This cover shields a small tilting camera from above and turns with it. It also presses on the two cheeks of the body, so that the camera stays where the user sets it.

Coordinates in mm: x left, y aft, z up, from the middle of the top face of the craft's base plate.
- Cheek outer faces: x = ±13.2 at z = 21, leaning in by 0.6°; tops at z = 46.6.
- Two M2 screws a side run along x into the camera holder between the cheeks: pivot at y -48.3, z 26.3; clamp at y -40.3, z 40.2.
- Round the clamp screw the cheek is recessed to x = ±11.5, with an arc slot that lets the camera swing 27° forward. Above the screw the recess is open to the cheek's top, 4.4 mm wide, from y -42.3 to -37.9, so that a part can enter it from above.
- The camera holder reaches up to z = 46.1.
- Clamp screws are tightened to 0.04 N m, about 100 N each; no loose spacers.
- It takes knocks. 10,000 a year.

The hood has to bridge two cheeks, cover the camera and survive knocks, so it is one polycarbonate moulding: a roof with a leg down each side. Walls are about 1.3 mm, but 1.0 mm under the panel sunk 0.3 mm into the top of the roof. The roof tops out near z = 55.7, well over the camera holder, and runs from y -55 to -26.

The clamp force must land on the recessed floor beside the slot, not on the cheek's outer face. A pad inside each leg, 4 mm wide and 1.5 mm deep, fills that step and takes the place of a spacer. Its lower edges are rounded and its inner edge chamfered, to enter the recess.

The legs follow the cheeks' lean with 0.03 mm of gap; they spring, and the screws draw them shut. All four holes are 2.2 mm. Slides from the sides form the legs and holes, and forked slides fore and aft clear the room above the pads.

The model, in CadQuery:

```python
"""Hood."""

import math
import cadquery as cq

DRAFT = 0.6
M2_CLEAR = 2.2
LUG_LOW = 21.0
CHEEK_OUT = 13.2
RECESS_X = 11.5
PIVOT_Y = -48.3
PIVOT_Z = 26.3
CAMERA_SCREWS = 16.0
TILT = 30
CLAMP_Y, CLAMP_Z = PIVOT_Y + CAMERA_SCREWS * math.sin(math.radians(TILT)), PIVOT_Z + CAMERA_SCREWS * math.cos(math.radians(TILT))
HOOD_T, HOOD_GAP = 1.3, 0.03                # cheeks and hood legs spring, and the screws draw them shut
CLAMP_PAD = [(-1.8, 3), (2.2, 0.7), (2.2, -5.4, 1.9), (-1.8, -5.4, 1.9)]   # inside each leg, from the clamp screw; it bears on the floor of the cheek's recess
HOOD_ROWS = [(-56, [(4, 55.4), (5.9, 53.9), (11.3, 53.2), (14.4, 50.4)]), (-45, [(4.9, 55.7), (7.1, 54), (11.3, 52.4), (14.4, 49.2)]),
             (-34, [(5.9, 54.2), (8.4, 52), (11.1, 49.7), (14.4, 46.6)]), (-25, [(6.7, 51.8), (9.2, 50), (11, 47.4), (14.4, 44.2)])]
HOOD_PLAN = [(4, -55.2, 0.6), (6.1, -53, 1), (9.1, -50.8), (9.4, -49.8), (11.8, -48.2, 2), (16, -41.8), (16, -36), (10.7, -32.4, 1), (8.3, -26, 0.6), (6.6, -26, 0.6), (3.6, -29.3, 1)]
HOOD_WAIST = 47.4
HOOD_LEG = [(-45.1, 48.6), (-42.3, 44.3, 4), (-43.4, 32.8, 5), (-51.8, 26.6, 2.1), (-48.2, 23.4, 2.1), (-39, 30.2, 3), (-34.2, 48.6)]
HOOD_PANEL, HOOD_PANEL_DEPTH = [(1.8, -44.8, 0.4), (3.1, -34.2, 0.4)], 0.3


def outline(points):
    """A closed outline through (u, v) or (u, v, corner radius)."""
    corners = [tuple(p[:2]) for p in points]
    sketch = cq.Sketch().polygon([*corners, corners[0]])
    for u, v, radius in (p for p in points if len(p) > 2):
        sketch = sketch.reset().vertices(cq.selectors.NearestToPointSelector((u, v, 0))).fillet(radius)
    return sketch.reset()


def both(half):
    """Half an outline and its mirror image."""
    return [*half, *((-p[0], *p[1:]) for p in reversed(half))]


def lean(z):
    """What the draft takes off a cheek's outer face at height z."""
    return (z - LUG_LOW) * math.tan(math.radians(DRAFT))


def hood_loft(wall):
    """The hood's skin, or with wall the space inside it."""
    def leg(z):
        return CHEEK_OUT + HOOD_GAP + HOOD_T - wall - lean(z)

    sections = []
    for y, crest in HOOD_ROWS:
        top = [(x - wall * k, z - wall * j) for (x, z), k, j in zip(crest[:-1], (0.4, 0.4, 0.3), (1, 1.05, 1.05))]
        corner = crest[-1][1] - wall * 0.25
        points = both([*top, (leg(corner), corner), (leg(20 - wall), 20 - wall)])
        sections.append(cq.Wire.makePolygon([cq.Vector(x, y, z) for x, z in reversed(points)], close=True))
    return cq.Workplane(obj=cq.Solid.makeLoft(sections))


pads = (
    cq.Workplane("YZ", origin=(RECESS_X, CLAMP_Y, CLAMP_Z))
    .placeSketch(outline(CLAMP_PAD))
    .extrude(CHEEK_OUT - RECESS_X)
    .faces("<X").edges().sort(lambda e: e.Center().z)[:3]
    .chamfer(0.3)
    .mirror("YZ", union=True)
)

panel = (
    cq.Workplane("XY", origin=(0, 0, 52))
    .placeSketch(outline(both(HOOD_PANEL)))
    .extrude(5)
    .cut(hood_loft(0).translate((0, 0, -HOOD_PANEL_DEPTH)))
)

legs = cq.Workplane("YZ").placeSketch(outline(HOOD_LEG)).extrude(16, both=True)
trim = (
    cq.Workplane("XY", origin=(0, 0, HOOD_WAIST))
    .placeSketch(outline(both(HOOD_PLAN)))
    .extrude(11)
    .union(legs)
)

screws = (
    cq.Workplane("YZ")
    .pushPoints([(PIVOT_Y, PIVOT_Z), (CLAMP_Y, CLAMP_Z)])
    .circle(M2_CLEAR / 2)
    .extrude(20, both=True)
)

result = (
    hood_loft(0)
    .cut(panel)
    .cut(hood_loft(HOOD_T))
    .intersect(trim)
    .union(pads)
    .cut(screws)
)
```
